Carrier for the rubber contact edge round the drive end of a driverless truck. Truck datum: y from the centre line, x toward the forks.

- Body inside it: front faces that meet at (−238, 0), rounded 1400, and run to corners at (−180, ±368), radius 110; from x −110 rearward the sides reach y ±400.
- Six lugs are welded underneath, at (−199, ±246), (140, ±400) and (380, ±400).
- The edge is 23 thick and follows the outer rim back to x 500 or more. M5 screws from below: (−374, 0), (−333, ±265), and y ±424 at x −60, 250, 490.
- A scanner's post stands on top: M6 from below at (−172, 375) and (−151, 396).

With the edge on, stay within y ±475 and ahead to x −450. A touch pushes with up to 250 N; nobody steps on it. 200 a year.

The rim must be smooth so that the edge can follow it, and everything else fastens from above or below. That makes a flat plate: S235, 8 mm thick, laser cut to a U and then drilled and tapped in a jig.

The front sweeps back 13.5° each side, with a 900 mm radius at the nose and 240 at the corners, so the rubber bends without kinks. The rim lies at y ±437; with the edge on, the width is 920. The inner cut follows the body 1 mm away.

Along the sides this leaves arms 36 mm wide. Behind the last lug they overhang 140 mm, and a 250 N push gives 250 × 140 / 1,728 = 20 MPa. They are much weaker downward, which is acceptable only because nobody steps there. The M5 threads are in the plate, so the edge comes off without loose nuts.

CAD program (CadQuery, mm):

```python
"""Bumper deck."""

import math
import cadquery as cq

CLEAR = {3: 3.4, 4: 4.5, 5: 5.5, 6: 6.6, 8: 9, 10: 11, 12: 13.5, 16: 17.5, 22: 22.5}
HALF = 400
BULKHEAD_X = 210
SKIRT_Y = 368
SKIRT_NOSE, SKIRT_CORNER = (-238, 0, 1400), (-180, SKIRT_Y, 110)
SKIRT_SWEEP = math.atan2(SKIRT_CORNER[0] - SKIRT_NOSE[0], SKIRT_Y)
BUMPER_HALF, EDGE_W = 460, 23
DECK_Z, DECK_END = (104, 112), 520
FRONT_SCANNER_AT = (-190, 414)
POST_TURN = -45
SIDES = (-1, 1)

POST_SCREWS = [(40, -15), (40, 15)]  # in the scanner post's foot
EDGE_SCREWS = [(x, side * 424) for x in (-60, 250, 490) for side in SIDES] + [(-333, side * 265) for side in SIDES] + [(-374, 0)]

t = DECK_Z[1] - DECK_Z[0]


def swept_plate(end, half, nose, sweep, corner_r, nose_r):
    """A symmetric plate with a swept front, rounded at its nose and front corners."""
    corner = nose + half * math.tan(sweep)
    return (
        cq.Workplane("XY")
        .polyline([(end, half), (corner, half), (nose, 0), (corner, -half), (end, -half)])
        .close()
        .extrude(t)
        .edges("|Z")
        .filter(lambda e: abs(e.Center().x - corner) < 0.01)
        .fillet(corner_r)
        .edges("|Z and <X")
        .fillet(nose_r)
    )


def skirt_plan(grow=0):
    """The skirt's outer face from above, or a line that stands off it."""
    (nx, _, nr), (_, cy, cr) = SKIRT_NOSE, SKIRT_CORNER
    return swept_plate(BULKHEAD_X, cy + grow, nx - grow / math.cos(SKIRT_SWEEP), SKIRT_SWEEP, cr + grow, nr + grow)


def bumper_plan():
    """The deck's outer edge from above."""
    return swept_plate(DECK_END, BUMPER_HALF - EDGE_W, -413, math.radians(13.5), 240, 900)


opening = (
    cq.Workplane("XY", origin=(-112, 0, 0))
    .box(DECK_END + 10 + 112, 2 * (HALF + 1), t, centered=(False, True, False))
    .edges("|Z")
    .fillet(4)
)
edge_holes = cq.Workplane("XY").pushPoints(EDGE_SCREWS).circle(5 / 2).extrude(t)
guard_holes = (
    cq.Workplane("XY", origin=(*FRONT_SCANNER_AT, 0))
    .transformed(rotate=(0, 0, POST_TURN))
    .pushPoints(POST_SCREWS)
    .circle(CLEAR[6] / 2)
    .extrude(t)
)

result = bumper_plan().cut(skirt_plan(1)).cut(opening).cut(edge_holes).cut(guard_holes)
```
